- Face of a machine's control panel: operators press its keys and see its lamps through this part. It keeps out dust and is wiped clean. 500 a year.
- Places are x/y in mm from the middle of the flat panel, 368×106.
- 21 key openings, 13.8×10.8: x −12, 8, 28, 48, 70.5, 90.5, 110.5; y 29, 12.5, −4.
- Four wide ones, 17.8×11.8: x −11.5, 29, 69.5, 110; y −25. A 3.4 mm lamp opening lies 9 above each.
- Under every key a 3.5 mm button ends 0.5 above the panel's face and travels 0.25 at 1.6 N.
- Display: flush bezel 114×61 at −100/3.5, with a 0.3 gap around it; the middle 104×39 must stay visible.
- Switch: raised rim 31×25 at 156/22.
- M3 screws at x 0, ±174, y ±48.5; their heads bear on this part.

Dust stays out only if nothing is cut around the keys, so one unbroken film covers them all and has to flex. Polycarbonate 0.3 mm thick does that, lets the lamps shine through and can be embossed warm over a plate. Windows, holes and outline are routed afterwards, and adhesive holds the film to the panel.

Each key has a pillow raised 0.5 mm with 45° sides, so the button just meets its underside. Pressed by 0.25 mm, the button still stands 0.25 mm above the panel. The pillows measure 13 × 10 and 17 × 11 mm, which keeps their feet 0.4 mm inside the panel's openings. The lamps have small round ones.

The display's window is 112 × 59 mm. It laps the bezel by 1 mm, which covers the gap around it, and stays at least 4 mm clear of the visible field. The switch's cut-out leaves 0.2 mm around the rim. The screws pass through 3.4 mm holes.

CAD program (build123d, mm):

```python
"""Panel film. One unbroken overlay: the keys are pressed through its pillows, and the lamps shine through it."""

from functools import cache
from build123d import *

PANEL_W = 368
PANEL_H = 106
PANEL_SCREWS = [(x, y) for y in (-48.5, 48.5) for x in (-174, 0, 174)]
FILM_T, FILM_LAP = 0.3, 1  # it laps the display's bezel
DISPLAY_AT = (-100, 3.5)
DISPLAY_BEZEL = (114, 61)
KEY = (13, 10)
WIDE_KEY = (17, 11)
KEY_R = 1.4
LAMP_D = 3.4
EMBOSS_H, EMBOSS_DRAFT = 0.5, 45  # the film's pillows over keys and lamps
KEYS = [(x, y) for y in (29, 12.5, -4) for x in (-12, 8, 28, 48, 70.5, 90.5, 110.5)]
WIDE_KEYS = [(-11.5 + 40.5 * k, -25) for k in range(4)]
LAMPS = [(x, -16) for x, _ in WIDE_KEYS]
ROCKER_AT = (156, 22)
ROCKER_RIM = (31, 25)
CLEAR = {3: 3.4, 4: 4.5, 5: 5.5, 6: 6.6}


def panel_face():
    with BuildSketch() as face:
        RectangleRounded(PANEL_W, PANEL_H, 1)
        with Locations(*PANEL_SCREWS):
            Circle(CLEAR[3] / 2, mode=Mode.SUBTRACT)
    return face.sketch


def key_fields(margin=0):
    with BuildSketch() as fields:
        for places, (w, h) in ((KEYS, KEY), (WIDE_KEYS, WIDE_KEY)):
            with Locations(*places):
                RectangleRounded(w + 2 * margin, h + 2 * margin, KEY_R)
        with Locations(*LAMPS):
            Circle(LAMP_D / 2)
    return fields.sketch


def film_outline():
    with BuildSketch() as outline:
        add(panel_face())
        with Locations(DISPLAY_AT):
            RectangleRounded(DISPLAY_BEZEL[0] - 2 * FILM_LAP, DISPLAY_BEZEL[1] - 2 * FILM_LAP, 3, mode=Mode.SUBTRACT)
        with Locations(ROCKER_AT):
            RectangleRounded(ROCKER_RIM[0] + 0.4, ROCKER_RIM[1] + 0.4, 3, mode=Mode.SUBTRACT)
    return outline.sketch


@cache
def pillows():
    with BuildPart() as raised:
        extrude(key_fields(), amount=EMBOSS_H, taper=EMBOSS_DRAFT)
    return raised.part


with BuildPart() as film:
    extrude(film_outline(), amount=FILM_T)
    with Locations((0, 0, FILM_T)):
        add(pillows())
    add(pillows(), mode=Mode.SUBTRACT)

result = film.part
```
